- Shelf for the control electronics in the nose of a mobile robot, fitted out on the bench; the units on its rail clip on once it is in place.
- Datum: centre line, midway between the drive wheels; x aft, y right; z = 0 at the shelf's underside.
- Rear support: a steel wall, face at x = -145, with M5 screws from behind at y = 0 and ±120, z = 16.
- Front support: two posts at x = -229, y = ±80, with M3 threads.
- Skin: inner faces at y = ±208; corners are arcs of radius 168 about x = -180, y = ±56. Keep 5 clear.
- Navigation controller: 160 x 153, centred at x = -242, y = 0; M4 threads underneath at ±68, ±64.
- Circuit board: 116 x 80, centred at x = -214, y = 132; M3 at ±53, ±35, held 8 above the shelf's underside.
- Mounting rail: 130 long, centred at x = -219, y = -133; M4 at ±50.
- Gear and cables: about 2 kg. 200 a year.

Three units side by side fill almost the whole nose, so the tray is one flat sheet with a single fold: 2 mm 5052-H32, laser-cut.

The sheet is 364 mm wide and reaches x = -328. From x = -280 its front corners are cut back to 118 mm either side of the middle, which keeps 7.6 mm to the skin's arcs.

At the rear a lip 28 mm high and 300 wide folds up against the wall and stiffens that edge. It carries three M5 clinch nuts, because the screws come from behind. The posts hold the sheet 84 mm ahead of the wall. Their screws pass between the controller and its neighbours, so a driver reaches them with the controller and the board in place.

The controller is screwed from below through 4.5 mm holes. The rail gets clinch nuts and the board pressed-in standoffs, so no loose nut has to be held under a wired tray.

The part in CadQuery (millimetres):

```python
"""Control tray."""

import cadquery as cq

LENGTH = 700
CLEAR = {3: 3.4, 4: 4.5, 5: 5.5, 6: 6.6, 8: 9}
CLINCH = {3: 4.2, 4: 5.4, 5: 6.4, 6: 8.7, 8: 10.5}
STANDOFF = {3: 4.2, 5: 7.1}
WALL_X = 142
WALL_T = 3
WALL_OUT = WALL_X + WALL_T
POST_X = 229
POST_Y = 80
TRAY_T = 2
SHELF_Z, SHELF_Y, SHELF_CORNER, SHELF_END, SHELF_NOSE, SHELF_LIP_Y, SHELF_LIP = 272, 182, 280, 328, 118, 150, 28
SHELF_SCREWS = [(y, 288) for y in (-120, 0, 120)]
NAV_X = -242
NAV_SCREWS = [(a * 68, b * 64) for a in (-1, 1) for b in (-1, 1)]
BOARD_AT = (-214, 132)
BOARD_SCREWS = [(a * 53, b * 35) for a in (-1, 1) for b in (-1, 1)]
CONTROL_RAIL_AT = (-219, -133)
CONTROL_RAIL_L = 130
BOTH = (-1, 1)


def mirrored(half):
    """A closed outline from its half on the +y side."""
    return [(x, -y) for x, y in half] + half[::-1]


def holes(plane, points, d, depth=LENGTH):
    return cq.Workplane(plane).pushPoints(points).circle(d / 2).extrude(depth, both=True)


def rail_screws(length):
    return [s * (length / 2 - 15) for s in BOTH]


t, face, root = TRAY_T, -WALL_OUT, -WALL_OUT - 3 * TRAY_T
half = [(root, SHELF_Y), (-SHELF_CORNER, SHELF_Y), (-SHELF_END, SHELF_NOSE)]
plate = cq.Workplane("XY").polyline(mirrored(half)).close().extrude(t).edges("|Z").fillet(5)

# The inside radius of the fold is one thickness.
lip = (
    cq.Workplane("XZ")
    .moveTo(root - t, 0)
    .lineTo(face - 2 * t, 0)
    .tangentArcPoint((face, 2 * t), relative=False)
    .lineTo(face, SHELF_LIP)
    .lineTo(face - t, SHELF_LIP)
    .lineTo(face - t, 2 * t)
    .tangentArcPoint((face - 2 * t, t), relative=False)
    .lineTo(root - t, t)
    .close()
    .extrude(SHELF_LIP_Y, both=True)
)

tray = (
    plate.union(lip)
    .cut(holes("YZ", [(y, z - SHELF_Z) for y, z in SHELF_SCREWS], CLINCH[5]))
    .cut(holes("XY", [(NAV_X + x, y) for x, y in NAV_SCREWS], CLEAR[4]))
    .cut(holes("XY", [(-POST_X, s * POST_Y) for s in BOTH], CLEAR[3]))
    .cut(holes("XY", [(BOARD_AT[0] + x, BOARD_AT[1] + y) for x, y in BOARD_SCREWS], STANDOFF[3]))
    .cut(holes("XY", [(CONTROL_RAIL_AT[0] + x, CONTROL_RAIL_AT[1]) for x in rail_screws(CONTROL_RAIL_L)], CLINCH[4]))
)

result = tray
```
